Eight pistons hang under a moving bar in a pipette, and one part must hold them all there and still let them be changed. The bar's underside is flat and 6.2 mm wide, with 1.9 mm screw holes at 9 and 27 mm either side of its centre and a 2.4 mm through hole in the middle for a screw into a pushrod. Two guide bushes, 4 mm across, are pressed into the bar and reach 18 mm below its underside. They stand 9 mm either side of the centre, one in front of the bar's centre line and one behind it, each 6.2 mm off. The pistons stand at 9 mm pitch, the outer ones 31.5 mm from the centre. Each has a neck 2 mm across and 0.8 mm high, between a 3.6 mm head, which lies in the bar, and a 3 mm stem. A rubber ring presses each head down, and seal drag adds up to 1.1 N per piston. The assembly is autoclaved at 121 °C. 12,000 a year.

The necks are only 0.8 mm high, so the part has to be thin: a flat strip of 0.5 mm stainless spring steel, grade 301, which stays stiff at that thickness and doesn't rust in the autoclave. It is stamped in one piece without bends.

Eight slots, 2.3 mm wide, open toward one long edge. The strip slides in sideways under all the heads at once, before the bushes are pressed in, and each head rests on 0.65 mm of steel on either side of its neck. Once the bushes are in, the strip can slide back only 1.3 mm, and it needs 3.9 mm to clear the necks. So to change a piston, all five screws come out and the strip is lowered with the eight pistons in it; each piston then slides out of its slot. The slots end 1.15 mm past the middle, so each piston is centred and 1.75 mm of strip runs unbroken along the back.

Five 2.4 mm holes lie between the slots. Four take screws into the bar, and the middle one lets the pushrod's screw clamp the strip too. At 69 x 5.8 mm, it reaches past the outer pistons and stays within the bar's width.

CAD program (OpenSCAD, mm):

```openscad
// Piston clip. Its slots take the necks of the pistons

$fn = 96;

CLEAR = 2.4;
CHANNELS = 8;
PITCH = 9;
CHANNEL_X = [for (k = [0 : CHANNELS - 1]) (k - (CHANNELS - 1) / 2) * PITCH];
CLIP_T = 0.5;
STEM_NECK = 2;
CLIP_SCREW_X = [for (k = [-3, -1, 1, 3]) k * PITCH];
CLIP_L = 2 * CHANNEL_X[CHANNELS - 1] + 6;
CLIP_W = 5.8;
CLIP_SLOT = STEM_NECK + 0.3;

module rounded_rectangle(l, w, r) {
    offset(r) square([l - 2 * r, w - 2 * r], center = true);
}

// Round end on the centre line, open at the -y edge
module neck_slot() {
    hull() {
        circle(d = CLIP_SLOT);
        translate([0, -CLIP_W]) circle(d = CLIP_SLOT);
    }
}

module clip() {
    linear_extrude(CLIP_T)
        difference() {
            rounded_rectangle(CLIP_L, CLIP_W, 0.5);
            for (x = CHANNEL_X)
                translate([x, 0]) neck_slot();
            for (x = concat([0], CLIP_SCREW_X))
                translate([x, 0]) circle(d = CLEAR);
        }
}

clip();
```
